If a robot's elbow overruns its software limit, a lug must meet a fixed pin that carries a polyurethane sleeve of 25 mm bore, 42 mm outside and 28 mm length. The pin sits in a reamed blind hole in an aluminium casting, 24 mm across and 37.5 mm deep; measured out from that casting's face, the sleeve lies from 0 to 28 mm and the lug bears on it from about 3 to 28 mm. At the drive's peak torque the lug presses with 3.7 kN from either side, a hit at full speed gives more, and the pin must stay straight and keep its sleeve. One is fitted to each of 500 robots a year, in a workshop with coolant mist.

The force acts about 15.5 mm outside the casting. At the face, a 24 mm shank sees 3,700 × 15.5 / 1,357 mm³ = 42 MPa. Heat-treated 42CrMo4 is far stronger than that, and the margin is meant for the full-speed hit, which still has to be tested.

The aluminium is the weaker side. With 36 mm of the shank in the hole, the pressure at its mouth is about 28 MPa. A shorter shank would raise it quickly, so I use nearly the whole depth.

The pin is turned in one piece and blackened. The shank is 24.05 mm, for a press fit. The body is 26 mm, so the 25 mm sleeve grips it, and it also forms a small shoulder on the casting. A 28 mm head, 2 mm thick, keeps the sleeve from creeping off.

The part in FreeCAD (millimetres):

```python
"""Stop pin. Z starts at the shank's inner end and points out of the casting, whose face lies at Z = 36."""

import FreeCAD as App
import Part
from FreeCAD import Vector

LEAD_IN = 0.5
STOP_D = 24
STOP_SHANK = 36
STOP_BODY_D = 26
STOP_SLEEVE = (25, 42, 28)
STOP_HEAD = (28, 2)

shank_r = (STOP_D + 0.05) / 2
body_r = STOP_BODY_D / 2
head_r = STOP_HEAD[0] / 2
body_end = STOP_SHANK + STOP_SLEEVE[2]
length = body_end + STOP_HEAD[1]

# The chamfer at the body's shoulder takes half of the step
shoulder = min(LEAD_IN, (body_r - shank_r) / 2)

# Points (r, z) of the stepped outside, with its outer corners chamfered
points = [
    (0, 0),
    (shank_r - LEAD_IN, 0),
    (shank_r, LEAD_IN),
    (shank_r, STOP_SHANK),
    (body_r - shoulder, STOP_SHANK),
    (body_r, STOP_SHANK + shoulder),
    (body_r, body_end),
    (head_r - LEAD_IN, body_end),
    (head_r, body_end + LEAD_IN),
    (head_r, length - LEAD_IN),
    (head_r - LEAD_IN, length),
    (0, length),
    (0, 0),
]

profile = Part.Face(Part.makePolygon([Vector(r, 0, z) for r, z in points]))
pin = profile.revolve(Vector(0, 0, 0), Vector(0, 0, 1), 360)

result = pin
Part.show(result)
```
